A work platform's guardrail is lowered over the deck and fixed at its four posts. This part joins one post to the deck's edge. The datum is the post's axis, with x along the deck toward its middle.

- The post is a 35 mm stainless tube. Its outer side is flush with the deck's folded edge.
- That edge is 3 mm stainless sheet, 70 mm high. Two M8 screws pass it at x 60, one 32 mm above the other, centred 39 mm below the deck's surface.
- A 500 N push on the top rail, 900 mm above the deck, gives up to 1.1 kN up or down and 250 N sideways at the post.
- The rail must come off for transport.
- Wet hands and disinfectant reach it. 1,200 a year.

Since the post and the deck's edge are flush outside, a flat plate can lie across both. It is welded to the post and screwed to the deck, so the guardrail comes off in one piece.

The plate is 90 mm long and reaches 3 mm past the post's axis, which puts the tube's line of contact on the plate with room for a weld. The other end runs 27 mm beyond the screws. Its 62 mm height stays within the 70 mm edge.

The post's 1.1 kN acts 60 mm from the screws: 66 N m. In 4.8 mm plate, less the two 9 mm holes, that gives about 30 MPa, and the sideways load adds about 90. Stainless 304 welds to the post without a mixed joint and stands the disinfectant. It is cut by laser with 5 mm corners, since hands and clothes pass there.

CAD program (CadQuery, mm):

```python
"""Post tab. The origin is the middle of the end at the post, 3 mm past the post's axis; x points away from the deck's middle, y up."""

import cadquery as cq

PLATE = 4.76
CLEAR = {3: 3.2, 5: 5.5, 6: 6.6, 8: 9, 10: 11, 12: 13.5}  # clearance hole for each screw size
HOOP_X = 950
DECK_EDGE = 70
TAB_L, TAB_LAP, TAB_BOLT_X, TAB_BOLT_Z = 90, 3, 890, (430, 462)


def span(size):
    return (-size / 2, size / 2)


def make_post_tab():
    return (
        cq.Workplane("XY")
        .box(TAB_L, DECK_EDGE - 8, PLATE)
        .edges("|Z")
        .fillet(5)
        .translate((-TAB_L / 2, 0, 0))
        .cut(
            cq.Workplane("XY")
            .pushPoints([(TAB_BOLT_X - HOOP_X - TAB_LAP, z) for z in span(TAB_BOLT_Z[1] - TAB_BOLT_Z[0])])
            .circle(CLEAR[8] / 2)
            .extrude(PLATE, both=True)
        )
    )


result = make_post_tab()
```
